A saw's lift cylinder carries a striker bar beside its piston rod. A dog on that bar trips the upper limit switch. The arm joins bar and rod.

- Grip the smooth piston rod, 28 mm in diameter, at any angle, so that the bar can be lined up with the switch.
- Carry the bar parallel to the rod, 60.1 mm from axis to axis. The bar is 16 mm in diameter and ends in an M10 thread.
- Bar and dog weigh about 0.5 kg. The push on the switch's lever is slight.
- Travel 121 mm with the rod. With the bow down, only 24 mm remains between the cylinder's top and the rod's eye.
- Pass the switch's roller, which then stands 9.3 mm from the bar's axis.
- Work in oil mist and cutting fluid.
- 150 are built each year.

Little force acts here, so clearance sets the sizes. The arm is cut by laser from 15 mm S235 plate, bored, tapped and powder-coated. In the 24 mm gap above the lowered cylinder this leaves 9 mm, shared between top and bottom.

The hub is 48 mm wide round a 28.2 mm bore, which slides over the rod. About 10 mm of wall remains. It gives an M6 set screw enough thread at the back, opposite the bar. Once that screw is loosened, the arm turns on the rod until the bar stands right for the switch.

The bore has only 0.2 mm of play on the rod, which a laser does not hold through 15 mm of plate. So it is cut undersize and machined to 28.2 mm. Bore and threads are plugged for coating: powder 0.06 to 0.1 mm thick on the bore's wall would take up 0.12 to 0.2 mm of that play.

From the hub the arm tapers to a tip 16 mm wide, rounded about the bar's axis. So it is no wider than the bar and clears the roller by 1.3 mm. A wider tip would trip the switch while the bow is down.

The bar screws into an M10 thread through the full 15 mm.

The model, in OpenSCAD:

```openscad
// Striker arm. Its tip is no wider than the bar, and passes the switch's roller.

$fn = 96;
eps = 0.01;

ROD_D = 28;
STRIKER = [-42, -43];
STRIKER_ARM_T = 15;
STRIKER_HUB = 24;
STRIKER_D = 16;

reach = norm(STRIKER);
r = STRIKER_HUB;
tip = STRIKER_D / 2;

// Corners (x, y, radius) along one side, from the hub to the centre of the tip.
flank = [[-r, r, 18], [15, r, 20], [38, tip, 10], [reach, tip, 0]];

function xy(p) = [p.x, p.y];
function unit(v) = v / norm(v);

// Points of the arc that rounds corner p, between its neighbours a and b.
function rounded(a, p, b, radius) =
    radius == 0 ? [p] :
    let (
        u = unit(a - p),
        v = unit(b - p),
        half = acos(u * v) / 2,
        centre = p + unit(u + v) * radius / sin(half),
        start = p + u * radius / tan(half) - centre,
        sweep = -sign(cross(u, v)) * (180 - 2 * half),
        steps = ceil($fn * abs(sweep) / 360)
    )
    [for (i = [0 : steps])
        let (t = sweep * i / steps)
        centre + [start.x * cos(t) - start.y * sin(t),
                  start.x * sin(t) + start.y * cos(t)]];

// A face through corners (x, y, radius).
module sketch(points) {
    n = len(points);
    polygon([for (k = [0 : n - 1])
        each rounded(xy(points[(k + n - 1) % n]), xy(points[k]),
                     xy(points[(k + 1) % n]), points[k][2])]);
}

module outline() {
    sketch([
        for (p = flank) [p.x, -p.y, p[2]],
        for (k = [len(flank) - 1 : -1 : 0]) flank[k]
    ]);
    translate([reach, 0]) circle(tip);
}

// Through hole along z.
module hole(d) {
    translate([0, 0, -eps])
        cylinder(d = d, h = STRIKER_ARM_T + 2 * eps);
}

difference() {
    linear_extrude(STRIKER_ARM_T) outline();
    hole(ROD_D + 0.2);
    translate([reach, 0, 0]) hole(10);
    translate([-r - eps, 0, STRIKER_ARM_T / 2])
        rotate([0, 90, 0])
            cylinder(d = 6, h = r + eps);
}
```
